Technicians lift these fans out of a live server, so fingers must be kept off the blades on the inlet side. A 12 mm test finger pressed with 10 N must not reach them.

Work from the fan's axis, with z = 0 on the guard's face towards the fan and z positive away from it. The fan's bore is 76.4 mm and its smooth hub 38 mm across. The hub's face lies at z = −2.5 mm, and the blades begin at z = −4.9 mm. Four rubber mounts at x and y ±35.75 hold the guard; their necks are 4.3 mm in diameter and grip 2 mm of thickness. On each side a plate with a tab 1.4 mm thick and 30 mm long, at x 40.1 to 41.5, enters the guard and must be held by it.

The bay is 87.4 mm wide, from y −41 to 41.6, and 4.7 mm deep. Air resistance should be low. Inlet air may reach 35 °C. Annual quantity: 120,000.

Thin rings stop a finger while leaving most of the bore open. Four rings at radii 9, 17, 25 and 33 mm, each 1.6 mm thick, leave gaps of about 6.5 mm, roughly half the finger's width. The centre hole is 16.4 mm across, but only the smooth hub lies behind it. About three quarters of the bore stays open.

Eight spokes, also 1.6 mm thick, carry the rings out to the frame. Rings and spokes are 4.5 mm deep, nearly all the bay allows, because depth stiffens them without blocking air.

Around the bore is a 2 mm plate, the thickness that the mounts grip, with four 4.3 mm holes. A 1.6 mm rim stiffens its edge. Two slots of 1.7 × 30.4 mm take the side plates' tabs.

The outline is 86.6 × 82 mm. The guard is moulded flat in PC-ABS V0, with rim, rings and spokes drafted one way, so a plain two-part tool makes it. The bore, holes and slots are drawn straight; they should get the same 0.6° before the tool is cut, which over 2 mm opens them by only 0.02 mm a side.

The model, in CadQuery:

```python
"""Inlet guard. The face on the fan's side lies on z = 0."""

import math
import cadquery as cq

SIDES = (-1, 1)
DRAFT = 0.6
FAN_HOLES = 71.5
FAN_BORE = 76.4
GUARD, GUARD_WALL, GUARD_PLATE, GUARD_RINGS = (86.6, 82), 1.6, 2, (9, 17, 25, 33)
INLET_DEPTH = 4.5
GRIP_X = 41.5
GRIP_T = 1.4
GRIP_TAB = 15

depth = INLET_DEPTH

slope = depth * math.tan(math.radians(DRAFT))
guard = cq.Workplane("XY").rect(*GUARD).extrude(depth, taper=DRAFT)

# The recess narrows from the open side down to the plate
recess_depth = depth - GUARD_PLATE
recess_slope = recess_depth * math.tan(math.radians(DRAFT))
mouth = [size - 2 * (GUARD_WALL - slope) for size in GUARD]
recess = (
    cq.Workplane("XY", origin=(0, 0, GUARD_PLATE))
    .rect(*[size - 2 * recess_slope for size in mouth])
    .workplane(offset=recess_depth)
    .rect(*mouth)
    .loft(ruled=True)
)
bore = cq.Workplane("XY").circle(FAN_BORE / 2).extrude(GUARD_PLATE)
guard = guard.cut(recess).cut(bore)

for r in reversed(GUARD_RINGS):
    ring = (
        cq.Workplane("XZ")
        .polyline([
            (r - GUARD_WALL / 2, 0),
            (r + GUARD_WALL / 2, 0),
            (r + GUARD_WALL / 2 - slope, depth),
            (r - GUARD_WALL / 2 + slope, depth),
        ])
        .close()
        .revolve(360, (0, 0), (0, 1))
    )
    guard = guard.union(ring)

for k in range(4):
    reach = (GUARD[k in (1, 2)] / 2 - 0.9) / math.cos(math.radians(22.5))
    spoke = (
        cq.Workplane("XY")
        .moveTo((GUARD_RINGS[0] + reach) / 2, 0)
        .rect(reach - GUARD_RINGS[0], GUARD_WALL)
        .extrude(depth, taper=DRAFT)
    )
    for turn in (0, 180):
        guard = guard.union(spoke.rotate((0, 0, 0), (0, 0, 1), 22.5 + 45 * k + turn))

fan_holes = (
    cq.Workplane("XY")
    .rect(FAN_HOLES, FAN_HOLES, forConstruction=True)
    .vertices()
    .circle(4.3 / 2)
    .extrude(GUARD_PLATE)
)
grip_slots = (
    cq.Workplane("XY")
    .pushPoints([(s * (GRIP_X - GRIP_T / 2), 0) for s in SIDES])
    .rect(GRIP_T + 0.3, 2 * GRIP_TAB + 0.4)
    .extrude(GUARD_PLATE)
)

result = guard.cut(fan_holes).cut(grip_slots)
```
